Pump and flow meter hang under the plastic tank of a spraying drone. This part carries both. Datum: the point of the tank's flat floor below the aircraft's centre, y aft.

- The tank has M5 threads at (±50, 12) and (±50, 112). It may be 1% over or under size.
- Pump: 0.39 kg, four feet 4.5 mm thick, with M4 holes at (±31, 70) and (±31, 96).
- Flow meter: 0.04 kg, feet 4.5 mm thick, M4 holes at (56, 36) and (76, 80).
- Both are fitted and removed from below with the tank in place. The screws of pump and meter must not touch the tank.
- Room: x within ±89, y from -22 to 135.
- Pump vibration at 3,500 rpm, landings at 3 g, leaks of pesticide.
- 600 a year.

At 3 g the two units pull with 0.43 x 9.81 x 3 = 13 N, so threads and fit decide this part, not strength.

Screws must go in from below, with no access above for nuts. I tap the M4 holes straight into a 4 mm plate. An M4 x 8 screw passes a 4.5 mm foot and enters 3.5 mm. That is five turns of thread, and the tip stays 0.5 mm short of the tank. A 3 mm plate would let it through.

The four tank screws pass through 9 x 5.8 mm slots, each pointing at the middle of the pattern. The plate fits a tank that is off size and stays centred on it.

The plate is 164 x 124 mm with rounded corners, and lies within the flat floor. A 44 x 90 mm opening in the middle takes out metal that carries nothing, as the pump's feet stand outside it.

I laser-cut it from 6061-T6, which holds a thread better than softer sheet, and anodise it.

The part in build123d (millimetres):

```python
"""Pump plate. X and Y as in the brief, Z up: the underside, which takes pump and meter, is at Z = 0, and the tank's floor at Z = 4."""

import math
from collections import namedtuple
from build123d import *

TAP = {3: 0.5, 4: 0.7, 5: 0.8, 6: 1.0}  # metric coarse pitches
TANK_SLOT = (9, 5.8)  # each points at the middle of its pattern: the tank stays centred, and may come out or grow 1% off size
PUMP_PLATE, PUMP_PLATE_Y, PUMP_PLATE_T = (164, 124), 62, 4
PUMP_PLATE_SCREWS = [(x, y) for x in (-50, 50) for y in (12, 112)]
PUMP_Y = 28
PUMP_FEET = [(x, y) for x in (-31, 31) for y in (42, 68)]
METER_AT, METER_FEET = (66, 58), [(-10, -22), (10, 22)]
ON_FLOOR = (Align.CENTER, Align.CENTER, Align.MIN)
UP = (0, 0, 1)
Drilled = namedtuple("Drilled", "at along d depth tap ream", defaults=(0, 0))


def tank_slots(places, middle=(0, 0)):
    """Slots for screws that go into the tank; it shrinks and grows along them."""
    with BuildSketch(mode=Mode.PRIVATE) as slots:
        for x, y in places:
            with Locations((x, y)):
                SlotOverall(*TANK_SLOT, rotation=math.degrees(math.atan2(y - middle[1], x - middle[0])))
    return slots.sketch


def rod(d, at, along, length, mode=Mode.ADD):
    with Locations(Plane(origin=at, z_dir=along)):
        Cylinder(d / 2, length, align=ON_FLOOR, mode=mode)


def drill(holes):
    """Cuts drilled holes; tapped ones at their major diameter."""
    for hole in holes:
        rod(hole.tap or hole.ream or hole.d, hole.at, hole.along, hole.depth, Mode.SUBTRACT)


def tapped(at, along, size, depth):
    return Drilled(tuple(at), tuple(along), size - TAP[size], depth, size)


PUMP_SCREWS = [(x, y + PUMP_Y) for x, y in PUMP_FEET]
METER_SCREWS = [(x + METER_AT[0], y + METER_AT[1]) for x, y in METER_FEET]
PUMP_PLATE_TAPS = [tapped((x, y, 0), UP, 4, PUMP_PLATE_T + 3) for x, y in PUMP_SCREWS + METER_SCREWS]

with BuildPart() as plate:
    with BuildSketch():
        with Locations((0, PUMP_PLATE_Y)):
            RectangleRounded(*PUMP_PLATE, 10)
            RectangleRounded(44, 90, 10, mode=Mode.SUBTRACT)
        add(tank_slots(PUMP_PLATE_SCREWS, (0, PUMP_PLATE_Y)), mode=Mode.SUBTRACT)
    extrude(amount=PUMP_PLATE_T)
    drill(PUMP_PLATE_TAPS)

result = plate.part
```
